The rotor shaft of a 3,000 rpm servomotor drives a gearbox directly through a small helical pinion. Taking the motor's flange face as zero and rearwards as positive, the shaft starts at −19 mm, where the pinion's 14.03 mm shank is pressed 20 mm into it, and ends at 130 mm. A 25 mm lip seal keeps gearbox oil out at −3.5 to 3.5 mm. Bearings sit at 7 to 22 mm (25 mm bore, held in front by a retaining ring) and 113.5 to 127.5 mm (20 mm bore). A magnet sleeve with a 32 mm bore occupies 36 to 76 mm, pressed on from the rear. An encoder plugs into the rear end with a 1 : 10 taper, 9.25 mm at its mouth, and an M5 screw. At peak the shaft carries 18 Nm, and the pinion pushes sideways with 1.9 kN at −27 mm. We build 2,000 a year.

The pinion's press fit sets the material. An interference of 0.03 mm on 14 mm, inside a 24.9 mm shaft, gives about 154 MPa of pressure and a hoop stress near 300 MPa. Pre-hardened 42CrMo4 bears that. At a friction of 0.12 the fit carries about 100 Nm against the 18 Nm peak.

The shaft is turned from both ends. Its seats, seal track and pinion bore are ground, and only the track is induction-hardened. The track is 24.9 mm, so the front bearing slides over it to its 25.012 mm seat.

A 36 mm collar stops the magnet sleeve at 36 mm. From there the diameters fall towards the rear, so sleeve and rear bearing both go on from that end. The retaining-ring groove begins just behind the pinion's 23 mm deep bore, so it does not thin that wall. Bending there is about 1.9 kN × 33 mm / 1,340 mm³ = 47 MPa, before the notch effect.

CAD program (build123d, mm):

```python
"""Motor shaft, from its front end at z = 0 rearwards along +z; the motor's flange face is at z = 19.

CASE_INPUT, MOTOR_SHAFT_END and the places ending in _X count from the gearbox's output axis, 128 in front of the flange face.
"""

import functools
import math
from build123d import *

TIGHT_WIDE = 0.04
BEARING_FIT = 0.012
CHAMFER = 0.5
CASE_INPUT = 110
ADAPTER_T = 18
TRACK_UNDER = 0.1
SHAFT_RING = (25, 23.9, 1.2, 1.3, 3)
PINION_X, PINION_W, SHANK_D, SHANK_L = 93, 16, 14, 20
FLANGE_X = CASE_INPUT + ADAPTER_T
JACKET_X = 160
REAR_X = 238.5
SHOULDER_L = 4
FRONT_BEARING = (25, 52, 15)
FRONT_BEARING_Z = 7
MOTOR_SEAL = (25, 40, 7)
MOTOR_TRACK_TO = 3.8
STACK_X = JACKET_X + SHOULDER_L
STACK_L = 40
ROTOR_SEAT = 32
ROTOR_COLLAR = 36
MOTOR_SHAFT_END = 258
REAR_BEARING = (20, 47, 14)
REAR_BEARING_Z = 3
ENCODER_TAPER = 9.25
ENCODER_TAPER_L = 10


def half_section(points):
    """The sketch of a round piece's half section, from (radius, z) points."""
    with BuildSketch(Plane.XZ) as sketch:
        Polygon(*points, align=None)
    return sketch.sketch


def stepped(start, steps, bore=False, chamfer=CHAMFER):
    """The (radius, z) outline of diameters in a row, each given as (diameter, where it ends), with every free edge chamfered; a low step is a ramp."""
    inward = 1 if bore else -1
    points = []
    for k, (d, end) in enumerate(steps):
        r = d / 2
        shoulders = [(steps[n][0] - d) * inward / 2 if 0 <= n < len(steps) else chamfer for n in (k - 1, k + 1)]
        before, after = [high if high < chamfer + 0.2 else chamfer for high in shoulders]
        points += [(r + inward * before, start), (r, start + max(before, chamfer))] if before > 0 else [(r, start)]
        points += [(r, end - max(after, chamfer)), (r + inward * after, end)] if after > 0 else [(r, end)]
        start = end
    return [p for k, p in enumerate(points) if k == 0 or math.dist(p, points[k - 1]) > 1e-6]


def solid_section(outline):
    return half_section([(0, outline[0][1]), *outline, (0, outline[-1][1])])


def ring_section(bore, outside, start, end):
    return half_section([(bore / 2, start), (outside / 2, start), (outside / 2, end), (bore / 2, end)])


@functools.cache
def drilled(d, deep, thread=0, thread_deep=0):
    """What a drill leaves below z = 0, with its point, and the thread that a tap cuts in it."""
    point = d / 2 / math.tan(math.radians(59))
    mouth = [(thread / 2, 0), (thread / 2, -thread_deep), (d / 2, -thread_deep)] if thread else [(d / 2, 0)]
    with BuildPart() as hole:
        revolve(half_section([(0, 0), *mouth, (d / 2, -deep), (0, -deep - point)]), Axis.Z)
    return hole.part


FRONT_RING_Z = FRONT_BEARING_Z + FRONT_BEARING[2]
MOTOR_SHAFT_X = PINION_X + PINION_W
REAR_BEARING_X = REAR_X + REAR_BEARING_Z
MOTOR_TRACK = MOTOR_SEAL[0] - TRACK_UNDER
MOTOR_STEPS = [(d, x - MOTOR_SHAFT_X) for d, x in [(MOTOR_TRACK, FLANGE_X + MOTOR_TRACK_TO), (FRONT_BEARING[0] + BEARING_FIT, FLANGE_X + FRONT_RING_Z), (31, STACK_X - 5), (ROTOR_COLLAR, STACK_X),
                                                   (ROTOR_SEAT + TIGHT_WIDE, STACK_X + STACK_L), (26, REAR_BEARING_X), (REAR_BEARING[0] + BEARING_FIT, MOTOR_SHAFT_END)]]
MOTOR_SHAFT_L = MOTOR_SHAFT_END - MOTOR_SHAFT_X
SHAFT_RING_Z = FLANGE_X + FRONT_BEARING_Z - SHAFT_RING[2] - MOTOR_SHAFT_X
SHANK_HOLE = SHANK_L + 3
ENCODER_CONE = [((ENCODER_TAPER - (ENCODER_TAPER_L + 1) / 10) / 2, MOTOR_SHAFT_L - ENCODER_TAPER_L - 1), (ENCODER_TAPER / 2, MOTOR_SHAFT_L)]  # taper 1 : 10
ENCODER_THREAD, ENCODER_DRILL = 23, 26

with BuildPart() as shaft:
    revolve(solid_section(stepped(0, MOTOR_STEPS)), Axis.Z)
    revolve(ring_section(SHAFT_RING[1], SHAFT_RING[0] + 1, SHAFT_RING_Z, SHAFT_RING_Z + SHAFT_RING[3]), Axis.Z, mode=Mode.SUBTRACT)
    revolve(solid_section(stepped(0, [(SHANK_D, SHANK_HOLE)], True)[:2] + [(SHANK_D / 2, SHANK_HOLE)]), Axis.Z, mode=Mode.SUBTRACT)
    revolve(solid_section(ENCODER_CONE), Axis.Z, mode=Mode.SUBTRACT)
    with Locations((0, 0, MOTOR_SHAFT_L)):
        add(drilled(4.2, ENCODER_DRILL, 5, ENCODER_THREAD), mode=Mode.SUBTRACT)

result = shaft.part
```
